Eight microplates ride on a turning disc, and each must be held in place sideways yet lift straight out by hand. This piece does that for one plate, from under the disc.

Datum: the plate's centre, on the disc's underside; x points outward along the disc's radius.

- Plate: 127.76 mm along x, 85.48 mm along y. Its base rests on ledges at z = 3 mm. Sideways play: 0.6 mm in all at most.
- Disc: 6 mm thick, radius 256 mm, its axis at x = -180 mm. Slots 9 mm deep by 10 mm long are centred on a 128.3 x 86 mm outline, at y = ±26 on the short sides and x = ±49 on the long sides. M3 threads at x = ±34, y = ±50 mm.
- Keep within a 45° sector of the disc.
- A block 110 x 74 mm rises through the middle; leave it 3 mm all round.
- Hands may set a plate down 2 mm off.
- Spills, 70 % ethanol. 4,000 a year.

Eight upright clips through the disc's slots can hold the plate, and one flat ring can carry them all. That makes it a sheet part, in 1.5 mm stainless 304 because it stands in the spills. Laser cutting and bending handle 4,000 a year without a stamping tool.

The clips' inner faces lie on the 128.3 x 86 mm outline, which gives play of 0.54 and 0.52 mm in all. That is only 0.06 mm under the limit: with two opposite bends left at ±0.1 mm each, play can reach 0.74 mm, which is 0.14 mm too much. So the distances are toleranced 128.28 to 128.36 mm and 86.00 to 86.08 mm, and the clips are set to a gauge after bending, with the ring screwed down flat as it is on the disc. That keeps play to 0.6 mm at most, and still clears a plate whose sides are 0.5 mm over nominal, as ANSI SLAS 1 allows: 128.26 x 85.98 mm. Each clip is 8 mm wide. It stands upright to 4.5 mm above the ledges, then leans out at 30° for 5 mm. That lead-in catches a plate set down 2 mm off, and it still passes through the slot from below. The clip's top corners stand 6 mm above the disc, where square ones can cut a finger or tear a glove. They are rounded to 2 mm in the blank, and all edges are deburred.

The ring tapers toward the disc's axis to stay in its sector. Between the clips on each long side, a lip 84 mm long reaches inward to stiffen the strip. It leaves 4.5 mm beside the rising block. Four 3.4 mm holes take the M3 screws.

The model, in build123d:

```python
"""Nest frame."""

import math
from build123d import *

NEST = (128.3, 86)  # takes a 127.76 x 85.48 plate, ANSI SLAS 1; clips set to 128.28-128.36 and 86.00-86.08 after bending
LEDGE = 14
CLIP_T, CLIP_W, CLIP_UP, CLIP_FLARE, CLIP_LONG, CLIP_SHORT, CLIP_ROUND = 1.5, 8, 7.5, (30, 5), 49, 26, 2
NEST_SCREWS = [(x, y) for x in (-34, 34) for y in (-50, 50)]
CLEAR = {2.5: 2.9, 3: 3.4, 4: 4.5, 5: 5.5, 6: 6.6}


def polar(r, angle, about=(0, 0)):
    return about[0] + r * math.cos(math.radians(angle)), about[1] + r * math.sin(math.radians(angle))


def fold(path, t, r=None, plane=Plane.XZ):
    """The section of a strip of thickness t that is bent along path, its middle line, with inside radius r."""
    r, path = r or t, [Vector(*p) for p in path]
    ways = [(b - a).normalized() for a, b in zip(path, path[1:])]
    normals = [Vector(-w.Y, w.X) for w in (ways[0], *ways, ways[-1])]
    mitres = [(a + b) / (1 + a.dot(b)) * t / 2 for a, b in zip(normals, normals[1:])]
    with BuildSketch(plane) as section:
        Polygon(*[p - m for p, m in zip(path, mitres)], *[p + m for p, m in zip(path, mitres)][::-1], align=None)
        for k in range(1, len(path) - 1):
            inward = mitres[k] * math.copysign(1, ways[k - 1].cross(ways[k]).Z)
            fillet(section.vertices().sort_by_distance(path[k] + inward)[0], r)
            fillet(section.vertices().sort_by_distance(path[k] - inward)[0], r + t)
    return section.sketch


CLIP_PATH = [(3 * CLIP_T, -CLIP_T / 2), (CLIP_T / 2, -CLIP_T / 2), (CLIP_T / 2, CLIP_UP), polar(CLIP_FLARE[1], 90 - CLIP_FLARE[0], (CLIP_T / 2, CLIP_UP))]
CLIP_TABS = [Rot(0, 0, a) * Pos(NEST[k] / 2, s * apart, 0) for a, k, apart in ((0, 0, CLIP_SHORT), (90, 1, CLIP_LONG), (180, 0, CLIP_SHORT), (270, 1, CLIP_LONG)) for s in (-1, 1)]


def nest_ring():
    """The flat part of a nest frame; it keeps to its eighth of the disc."""
    length, width = NEST[0] / 2 + 2 * CLIP_T, NEST[1] / 2 + 2 * CLIP_T
    half = [(-length - 6, 42.5), (-length + 27, width + 10), (length - 10, width + 10), (length + 6, 36)]
    with BuildSketch() as frame:
        Polygon(*[(x, -y) for x, y in half], *half[::-1], align=None)
        fillet(frame.vertices(), 4)
        with BuildSketch(mode=Mode.SUBTRACT) as opening:
            Rectangle(2 * length, 2 * width)
            chamfer(opening.vertices(), LEDGE - 2)
            with Locations((0, width), (0, -width)):  # a lip stiffens each long side between its clips
                RectangleRounded(2 * CLIP_LONG - CLIP_W - 6, 9, 1.5, mode=Mode.SUBTRACT)
        with Locations(*NEST_SCREWS):
            Circle(CLEAR[3] / 2, mode=Mode.SUBTRACT)
    return frame.sketch


with BuildPart() as tab:
    extrude(fold(CLIP_PATH, CLIP_T), amount=CLIP_W / 2, both=True)
    fillet(tab.edges().group_by(Axis.Z)[-2], CLIP_ROUND)  # the top corners, which hands can touch
with BuildPart() as frame:
    extrude(nest_ring(), amount=CLIP_T, dir=(0, 0, -1))
    with Locations(*CLIP_TABS):
        add(tab.part)

result = frame.part
```
